This is the emblem on each end of a shuttle bus: a plain raised ring that must look truly round to someone standing straight in front. It sits on the grille panel on the centreline, its middle 800 mm above the road. The panel leans back 31° there and is bowed across the bus to a radius of about 11 m. Air slots begin 193 mm either side of the centreline, and the panel's flat slope runs from its lower edge at 692 to about 875 high. The ring may stand out no more than 15 mm. It carries no load, but meets rain, sun and wash brushes. 80 a year.

A ring cut square to a surface that leans 31° would look like an oval from the front. I therefore run the inner and outer walls horizontally, along the bus, so the ring projects as true circles of 150 and 112 mm. Those slanted walls would need an angled tool in a mould; printed in PA12 powder they cost nothing extra, and 80 a year would not repay a mould anyway.

The outside diameter just reaches the top of the flat slope at 875 and stays 118 mm clear of the slots. The band is 19 mm wide and 9.1 mm thick. The back follows the panel's bow, which is only 75² / (2 × 11,000) = 0.26 mm across the ring, so a thin, even film of adhesive holds it. Paint keeps the sun off the nylon.

The level walls meet the leaning face at only 59° at the bottom of the outside and at the top of the hole. Left sharp on the front of a bus, 9 mm proud, such an edge can cut a person and catch the wash brushes. Both front edges are therefore rounded to 2.5 mm. That takes at most 4.4 mm of the walls' 10.6 mm, and the 6.2 mm behind still show circles of 150 and 112 mm.

The model, in CadQuery:

```python
"""Nose ring."""

import math
import cadquery as cq

SKIN = 5
BOND = 0.1
NOSE_R, NOSE_X, NOSE_Z = 11000, -2225, 1220  # the dome of the screen and its foremost point
CHIN = [(-2285, 60, 0), (-2368, 330, 500), (-2386, 630, 90)]  # bumper profile: x, z, radius
SCUTTLE = 905
FASCIA_T = 4.8
GRILLE_Z = 800

NOSE_CENTRE = (NOSE_X + NOSE_R, 0, NOSE_Z)


def nose_x(y, z):
    """The screen's dome."""
    return NOSE_CENTRE[0] - math.sqrt(NOSE_R**2 - y * y - (z - NOSE_Z) ** 2)


def fascia(outer, inner):
    """The fascia slope between two distances in front of it, swung about a far upright axis."""
    x0, z0 = CHIN[-1][:2]
    x1, z1 = nose_x(0, SCUTTLE), SCUTTLE
    lean = math.hypot(x1 - x0, z1 - z0) / (z1 - z0)  # level distance per distance square to the slope
    return (
        cq.Workplane("XZ")
        .polyline(
            [
                (x0 - outer * lean, z0),
                (x0 - inner * lean, z0),
                (x1 - inner * lean, z1),
                (x1 - outer * lean, z1),
            ]
        )
        .close()
        .revolve(14, (NOSE_CENTRE[0], 0), (NOSE_CENTRE[0], 1))
        .rotate((NOSE_CENTRE[0], 0, 0), (NOSE_CENTRE[0], 0, 1), -7)
    )


PAD = BOND + SKIN


def make_nose_ring():
    tube = (
        cq.Workplane("YZ", origin=(-2500, 0, GRILLE_Z))
        .circle(150 / 2)
        .circle(112 / 2)
        .extrude(440)
    )
    ring = tube.intersect(fascia(PAD + 9, FASCIA_T + 2 * BOND))
    # for people and wash brushes; the walls behind keep the true circles
    return ring.faces("%CONE").faces("<X").edges().fillet(2.5)


result = make_nose_ring()
```
